A magnet inside a coil turns the rudder of a toy bird. This piece fixes the coil and the rudder's pivot to the tail. The datum is the coil's centre, on the upright hinge line.

- Coil: 7 mm outside, 5.4 mm bore, 2 mm long, axis fore and aft; fitted from behind.
- Magnet's cup: a 4.6 mm ball at the datum, turning freely.
- Its arm, 0.9 mm thick, runs aft. It has two ears on the hinge line, 4.35 to 5.55 mm above and below, each on a 1 mm pin pressed in from outside.
- Swing limited to 25 degrees each way.
- Keel: 1.4 mm square tube, 8.3 mm above and 0.75 mm to the right.
- Fin: 1.5 mm foam, left face in line with the hinge line, rear edge 2.6 mm ahead of it.
- Drive torque 0.065 mN m, so friction must stay low.
- 50,000 a year.

The ball clears the coil's bore by only 0.4 mm all round, so coil and pivot must be located by the same piece. One nylon moulding does it, and no soft foam comes between them.

The coil sits in a cup of 7.1 mm bore, open to the rear, with a 0.7 mm floor. A 5.6 mm hole in the floor lets the ball turn. Above and below stand two lugs, 1.3 mm thick, 0.15 mm outside the arm's ears. Their 0.97 mm holes grip the pins.

Two horns reach back on either side of the arm, 6.7 mm behind the hinge line. The arm's face meets their ends at 25 degrees, far enough from the pivot for a small contact force.

A post ahead of the cup joins everything to a sleeve, 3.5 mm long, that slides onto the square keel and so can't turn. Two tabs, 4 mm long, lie on the fin's left face and are glued there. Only the two pin holes need slides in the mould.

The part in build123d (millimetres):

```python
"""Coil holder. The rudder's post: a sleeve on the keel, a cup for the coil between two lugs for the pivot, two tabs that lie on the fin, and two horns that stop the magnet arm. Z points aft and Y down."""

import math
from build123d import *

def sin(degrees):
    return math.sin(math.radians(degrees))


def cos(degrees):
    return math.cos(math.radians(degrees))


END_PLAY = 0.2
FINE_TIGHT = 0.03  # on the knurls of the 1 mm pins
SEAT_PLAY = 0.1  # round what is glued into a hard socket
DRAFT = 0.75
THIN_WALL = 0.7  # nylon mouldings
LEAD_IN, LEAD_IN_FLARE = 0.3, 0.2
RUDDER_PIN = (1, 2.7, 2, 0.4)
SKIN_Z = 1.6
TAIL_ROD_D = 0.7
KEEL = 1.4
SHEET = 1.5
RUDDER_THROW = 25
COIL_Z, COIL_D, COIL_BORE, COIL_T = -8.1, 7, 5.4, 2
HOLDER_D = COIL_D + SEAT_PLAY + 2 * 0.6
PIVOT_PLAY, LUG_D, LUG_T, EAR_T = 0.15, 2.4, 1.3, 1.2  # the arm's two ears swing between the holder's two lugs
POST_BACK, POST_T, HOLDER_SLEEVE, HOLDER_TAB = 2.6, 1.2, 3.5, (4, 1.6)
MAGNET_ARM_T = 0.9
HORN_T = 0.75
HORN_W = 1.6
KEEL_Z, KEEL_SEAT = SKIN_Z - TAIL_ROD_D - KEEL / 2, KEEL + SEAT_PLAY
KEEL_SLEEVE = 2 * (SKIN_Z - KEEL_Z)
EAR_NEAR = HOLDER_D / 2 + END_PLAY
EAR_FAR = EAR_NEAR + EAR_T
LUG_NEAR = EAR_FAR + PIVOT_PLAY
LUG_FAR = LUG_NEAR + LUG_T
UP = (Align.CENTER, Align.CENTER, Align.MIN)


def hole(at, diameter, mouth, end):
    """A cored hole along Z, with a lead-in at its mouth."""
    r, way = diameter / 2, math.copysign(LEAD_IN, end - mouth)
    with BuildPart() as pin:
        with BuildSketch(Plane.XZ):
            Polygon((0, mouth), (r + LEAD_IN_FLARE, mouth), (r, mouth + way), (r, end), (0, end), align=None)
        revolve(axis=Axis.Z)
    return Pos(at) * pin.part


def square_hole(size, mouth, end):
    """The seat of a square tube along Z, with a lead-in at its mouth."""
    with BuildPart() as pin:
        for height, flare in ((mouth, LEAD_IN_FLARE), (mouth + math.copysign(LEAD_IN, end - mouth), 0), (end, 0)):
            with BuildSketch(Plane.XY.offset(height)):
                Rectangle(size + 2 * flare, size + 2 * flare)
        loft(ruled=True)
    return pin.part


def lug_holes():
    return [Rot(side * 90, 0, 0) * hole((0, 0), RUDDER_PIN[0] - FINE_TIGHT, LUG_FAR, LUG_NEAR) for side in (1, -1)]


seat, keel = (COIL_D + SEAT_PLAY) / 2, (-SHEET / 2, COIL_Z - KEEL_Z)
back, post_face = COIL_T / 2 + THIN_WALL, POST_T - POST_BACK
horn_end = ((seat + 0.08) * cos(RUDDER_THROW) - MAGNET_ARM_T / 2) / sin(RUDDER_THROW)
with BuildPart() as holder:
    with Locations((0, 0, -back)):
        Cylinder(HOLDER_D / 2, COIL_T + THIN_WALL, align=UP)
    add(hole((0, 0), 2 * seat, COIL_T / 2, 0), mode=Mode.SUBTRACT)
    with Locations((0, 0, -POST_BACK)):
        Box(LUG_D, 2 * LUG_FAR, POST_T, align=UP)
    with BuildSketch(Plane.XY.offset(post_face)):
        with Locations(keel):
            RectangleRounded(KEEL_SLEEVE, KEEL_SLEEVE, 0.3)
    extrude(amount=-HOLDER_SLEEVE)
    for near in (LUG_NEAR, -LUG_FAR):
        with BuildSketch(Plane.XZ.offset(near)):
            Circle(LUG_D / 2)
            Rectangle(LUG_D, POST_BACK, align=(Align.CENTER, Align.MAX))
        extrude(amount=LUG_T)
    with BuildSketch(Plane.XY.offset(-POST_BACK)):
        with GridLocations(0, 2 * EAR_NEAR, 1, 2):
            Rectangle(THIN_WALL + 0.1, HOLDER_TAB[1], align=(Align.MIN, Align.CENTER))
    extrude(amount=-HOLDER_TAB[0], taper=DRAFT)
    with BuildSketch(Plane.XY.offset(COIL_T / 2)) as horns:
        with GridLocations(2 * seat + HORN_T, 0, 2, 1):
            Rectangle(HORN_T, HORN_W)
    extrude(horns.sketch, horn_end - COIL_T / 2, taper=DRAFT)
    extrude(horns.sketch, -COIL_T - THIN_WALL)
    Cylinder(seat, COIL_T, mode=Mode.SUBTRACT)
    Cylinder(COIL_BORE / 2 + 0.1, 2 * POST_BACK, mode=Mode.SUBTRACT)
    add(Pos(keel) * square_hole(KEEL_SEAT, post_face - HOLDER_SLEEVE, post_face), mode=Mode.SUBTRACT)
    add(lug_holes(), mode=Mode.SUBTRACT)

result = holder.part
```
